A toy truck's cab needs a grey exhaust stack on its right side, upright and bent outward at the top, with openings that face forward. It is fitted by hand without screws or glue and must not rattle. 60,000 are needed a year.

Datum: the cab's centre plane, the slot's centre line and the cab's lower edge; distances outward and upward, in mm.

- Slot in the cab's side: open below, 8.2 wide at the bottom and 7.9 at its top, 12.3 up.
- Cab wall there: outer face 26.7 out, leaning inward by 1°; inner face 24.2 out, leaning inward by 0.7°. The wall is flat for 11 each side of the slot's centre line.
- The cab's floor, fitted afterwards, closes the slot up to 1.5.
- The robot's shoulder rises outside: it begins 35 out at height 3 and 39 out at height 8.8. The head sinks 0.9 when pressed.
- Pull: 90 N outward, level with the slot. Pulls at the top are judged by test.

The slot is open below, so the stack carries a T-shaped key that slides up into it, and the cab's floor then locks it in.

A head 15 mm wide lies inside the wall and a flange 11.6 mm wide outside, and together they grip its 2.5 mm. The neck between them is a wedge with the slot's taper, so it tightens only over the last of its travel. Each bearing face has 0.02 mm of interference, enough to stop a rattle yet still a push by hand; the head's fades out 4 mm up, since the head leans by 1° and the wall's inner face by 0.7°. Under 90 N, each wing of the head bends at 45 × 1.85 / 14.9 = 6 MPa.

The stack is 9.6 mm across and bored from its foot, which leaves walls of about 1.5 to 1.9 mm. The thick neck is cored too, against sink marks. The foot is cut away on its outer side to clear the shoulder when the head sinks.

Injection-moulded ABS gives the bent, ribbed pipe, three front holes and two dimples in one piece.

The model, in CadQuery:

```python
"""Right stack, drawn as a left one and mirrored.

The origin is in the middle of its foot, 33.7 out and 3 above the cab's lower edge, on the slot's centre line.
z runs up the stack, which leans 3.5 degrees toward the cab; y points to the back, and outward is +x as drawn, -x once mirrored.
The key is set out where it sits on the robot: there the cab's lower edge is z = 162 and the slot's centre line y = 3.
"""

import math
import cadquery as cq

WALL = 1.5
DRAFT, CORE_DRAFT = 0.7, 0.55  # degrees: on walls and bosses, on ribs and in bores
LEAN = 0.012  # DRAFT as a slope
LEAD_IN = 0.3
CHIN_Z = 135
CAB_Z = 162
CAB_SIDE = ((27.2, 0, CHIN_Z), (1, 0, 0.017))
KEY_PLAY = 0.15
STACK_NECK, STACK_HEAD, STACK_FLANGE, STACK_KEY_TOP = 7.6, 15, 11.6, 174.2  # widths of the T-key's neck and head and of the flange; z of the key's top
KEY_GRIP = 0.02  # the keys are a light push fit: so much on each face that bears
DOUBLER_X = 24.2
STACK_AT, STACK_LEAN = (33.7, 3, 165), 3.5
STACK_D, STACK_H, PIPE_D, PIPE_Z, PIPE_BEND, PIPE_OUT = 9.6, 30.6, 6.2, 37.4, 3.6, 8.2
STACK_HOLES, STACK_HOLE_D, STACK_DIMPLES = (8.6, 16.3, 24.2), 3.4, (12.4, 27.9)
STACK_NOTCH = [(-1, -0.2), (1.2, 2.6), (2.2, 5.8), (6, 7.2), (6, -2), (-1, -2)]  # x, z where the foot clears the shoulder
KEY_BACK, KEY_CORE = 21.3, (3.6, 5.4)  # x of the key inside the cab; width and height of the hollow in its neck


def inset(points, by):
    """The outline with each side moved inward, its corners kept sharp."""
    sides = list(zip(points, points[1:] + points[:1]))
    area = sum(a[0] * b[1] - b[0] * a[1] for a, b in sides)
    by *= math.copysign(1, area)
    normals = [((a[1] - b[1]) / math.dist(a, b), (b[0] - a[0]) / math.dist(a, b)) for a, b in sides]
    moved = []
    for (x, z), m, n in zip(points, normals[-1:] + normals[:-1], normals):
        k = by / (1 + m[0] * n[0] + m[1] * n[1])
        moved.append((x + k * (m[0] + n[0]), z + k * (m[1] + n[1])))
    return moved


def prism(start, end, shape, taper):
    """An outline in x, z extruded from start to end along y, narrowing by taper degrees."""
    shrink = abs(end - start) * math.tan(math.radians(taper))
    near = [(x, start, z) for x, z in shape]
    far = [(x, end, z) for x, z in inset(shape, shrink)]
    sides = [[a, b, d, c] for a, b, c, d in zip(near, near[1:] + near[:1], far, far[1:] + far[:1])]
    faces = [
        cq.Face.makeFromWires(cq.Wire.makePolygon([cq.Vector(*p) for p in loop], close=True))
        for loop in (near, far, *sides)
    ]
    return cq.Solid.makeSolid(cq.Shell.makeShell(faces))


def turned(profile):
    """A profile of (radius, z) revolved about the z axis."""
    return cq.Workplane("XZ").polyline(profile).close().revolve(360, (0, 0, 0), (0, 1, 0))


def on_facet(facet, z):
    """Where a leaning wall stands along x, at this height."""
    at, out = facet
    return at[0] - (z - at[2]) * out[2] / out[0]


def slot_half(neck, top, z=CAB_Z - 1):
    return neck / 2 + KEY_PLAY + LEAN * (top - z)


def key_face(x, z, bottom, top, away):
    """A face of a stack's key through x, z: it leans like the cab's side, and ends in a lead-in."""
    lean, land = CAB_SIDE[1][2], top - 2 * LEAD_IN
    return [(x - lean * (bottom - z), bottom), (x - lean * (land - z), land), (x - lean * (top - z) + away * LEAD_IN, top)]


def stack_bores(upright):
    """The hollows of a stack, from its foot, from its mouth and from the back of its key."""
    foot = turned([(0, -6), (3.3, -6), (2.9, STACK_H - WALL), (1.6, STACK_H - WALL), (1.5, PIPE_Z - 2.6), (0, PIPE_Z - 2.6)])
    mouth = (
        cq.Workplane("ZY", origin=(PIPE_OUT + 4, 0, PIPE_Z))
        .circle((PIPE_D - 2.4) / 2)
        .extrude(PIPE_OUT + 4 - 2.6, taper=DRAFT)
    )
    key = upright * cq.Location((KEY_BACK, STACK_AT[1], (STACK_AT[2] + STACK_KEY_TOP) / 2 - 0.3))
    key_x, _, key_z = key.toTuple()[0]
    neck = (
        cq.Workplane("YZ", origin=(key_x - 1, 0, key_z))
        .placeSketch(cq.Sketch().rect(*KEY_CORE).vertices().fillet(0.8))
        .extrude(-STACK_D / 2 - 0.2 - (key_x - 1), taper=1)
    )
    return foot, mouth, neck


def make_left_stack():
    centre = (
        cq.Workplane("XZ")
        .moveTo(0, STACK_H - 1)
        .lineTo(0, PIPE_Z - PIPE_BEND)
        .tangentArcPoint((PIPE_BEND, PIPE_Z), relative=False)
        .lineTo(PIPE_OUT, PIPE_Z)
        .wire()
        .val()
    )
    stack = cq.Workplane("XY", origin=(0, 0, STACK_H - 1)).circle(PIPE_D / 2).sweep(centre)
    # Ribs of the bent pipe
    for k in range(2, 11):
        stack = stack.cut(cq.Solid.makeTorus(PIPE_D / 2 + 0.1, 0.3, centre.positionAt(k / 11), centre.tangentAt(k / 11)))
    stack = stack.union(turned([(0, 0), (STACK_D / 2, 0), (STACK_D / 2, STACK_H - 0.6), (STACK_D / 2 - 0.6, STACK_H), (0, STACK_H)]))
    for way in (1, -1):
        stack = stack.cut(prism(0, way * STACK_D, STACK_NOTCH, -1))

    # Bracket and T-key, upright on the cab's wall, which head and flange grip beside the neck
    upright = cq.Location(STACK_AT, (0, 1, 0), -STACK_LEAN).inverse
    y, low, top = STACK_AT[1], CAB_Z + WALL + 0.1, STACK_KEY_TOP + 0.1
    grip = KEY_GRIP + math.tan(math.radians(CORE_DRAFT)) * STACK_NECK / 2
    outer, inner = on_facet(CAB_SIDE, low) - grip, DOUBLER_X + grip
    flange = [(28.7, low + 1.3), *key_face(outer, low, low + 1.3, 176.6, 1), (28.7, 176.6)]
    neck = [(KEY_BACK + 1, low + 1.2), (31.2, low + 1.2), (30.6, 176.5), (27.5, 176.5), (27.5, STACK_KEY_TOP), (KEY_BACK + 1, STACK_KEY_TOP)]
    head = [(KEY_BACK, low + 0.1), *key_face(inner, low, low + 0.1, top, -1), (KEY_BACK, top)]
    for shape, wide in ((neck, STACK_NECK), (flange, STACK_FLANGE), (head, STACK_HEAD)):
        for way in (1, -1):
            stack = stack.union(prism(y, y + way * wide / 2, shape, CORE_DRAFT).moved(upright))
    # Between them the neck is a wedge, tapered like its slot
    half = slot_half(STACK_NECK, STACK_KEY_TOP, low + 1.5) + KEY_GRIP
    wedge = (
        cq.Workplane("XY", origin=((KEY_BACK + 1 + 27.5) / 2, y, low + 1.5))
        .rect(27.5 - (KEY_BACK + 1), 2 * half)
        .extrude(STACK_KEY_TOP - LEAD_IN - (low + 1.5), taper=DRAFT)
    )
    stack = stack.union(wedge.val().moved(upright))

    for bore in stack_bores(upright):
        stack = stack.cut(bore)
    holes = (
        cq.Workplane("ZX", origin=(0, -6, 0))
        .pushPoints([(z, 0) for z in STACK_HOLES])
        .circle(STACK_HOLE_D / 2)
        .extrude(6, taper=1)
    )
    dimples = (
        cq.Workplane("ZX", origin=(0, -8, 0))
        .pushPoints([(z, 0) for z in STACK_DIMPLES])
        .circle(2.8 / 2)
        .extrude(8 + 0.6 - STACK_D / 2)
    )
    return stack.cut(holes).cut(dimples)


result = make_left_stack().mirror("YZ")
```
